Two of these hold each worm gearbox on a flat steel shelf, one at each side face, and together they react up to 230 N m about the output axis and carry about 18 kg. Measured from that axis and the side face, the gearbox offers a spigot 80 mm across and 2.5 mm high and four M8 threads on a 95 mm circle at 45 degrees; the shelf lies 76 mm below, less about 2 mm of packing, with M8 bolts 34 mm out from the face and 45 mm fore and aft, and a wall stands 53 mm out. The gearbox must shift 2 mm either way fore and aft for alignment, everything gets wet and muddy, and the yearly need is 480.

An upright face and a flat foot make an angle, so I cut it from 6 mm S235 by laser and bend it once, with an 8 mm inside radius. The foot reaches 48 mm out, 5 mm short of the wall.

The torque lifts one foot bolt of each bracket with 230 / 0.09 / 2 = 1.3 kN. At 28 mm from the upright, spread over half the 140 mm length, that bends the foot at about 85 MPa.

The upright has an 80.4 mm hole round the spigot and four 9 mm bolt holes. Only 2.8 mm of metal is left between them, so the bolt holes are drilled in a jig after cutting. Bare S235 would rust in the wet and mud, so the bracket is painted black once it is bent and drilled.

The foot's two slots are 13 x 9 mm, long side fore and aft, which gives the 2 mm of shift each way. Height is set by the packing, not by the bracket.

The part in build123d (millimetres):

```python
"""Gearbox bracket. An angle whose upright face lies on x = 0 and whose foot stands on z = 0."""

import math
from build123d import *

AXIS_Z = 166
FACE_PCD = 95
SPIGOT_D = 80
BRACKET_T, BRACKET_R, BRACKET_L, BRACKET_UP, BRACKET_FOOT, BRACKET_CORNER, BRACKET_HOLE = 6, 8, 140, 64, 48, 5, SPIGOT_D + 0.4
BRACKET_BOLT_X, BRACKET_BOLT_PITCH, BRACKET_SLOT = 34, 90, (13, 9)
FOOT_Z = 92
SIDES = (-1, 1)


def circle_of(pcd, count, start=0):
    """Places at even steps on a pitch circle."""
    angles = [math.radians(start + 360 * k / count) for k in range(count)]
    return [(pcd / 2 * math.cos(a), pcd / 2 * math.sin(a)) for a in angles]


def bent_section(plane, corners, thickness, radius):
    """Bent sheet seen along its bends, from the corners of its middle line."""
    with BuildSketch(plane) as bent:
        with BuildLine():
            FilletPolyline(*corners, radius=radius + thickness / 2)
        trace(line_width=thickness)
    return bent.sketch


FACE_BOLTS = circle_of(FACE_PCD, 4, 45)

axis = AXIS_Z - FOOT_Z
corners = [(BRACKET_T / 2, axis + BRACKET_UP), (BRACKET_T / 2, BRACKET_T / 2), (BRACKET_FOOT, BRACKET_T / 2)]
with BuildPart() as bracket:
    extrude(bent_section(Plane.XZ, corners, BRACKET_T, BRACKET_R), amount=BRACKET_L / 2, both=True)
    fillet(bracket.edges().filter_by(Axis.X).group_by(Axis.Z)[-1], BRACKET_CORNER)
    with BuildSketch(Plane.YZ.shift_origin((0, 0, axis))):
        Circle(BRACKET_HOLE / 2)
        with Locations(FACE_BOLTS):
            Circle(BRACKET_SLOT[1] / 2)
    with BuildSketch():
        with Locations([(BRACKET_BOLT_X, end * BRACKET_BOLT_PITCH / 2) for end in SIDES]):
            SlotOverall(*BRACKET_SLOT, rotation=90)
    extrude(amount=BRACKET_T, mode=Mode.SUBTRACT)

result = bracket.part
```
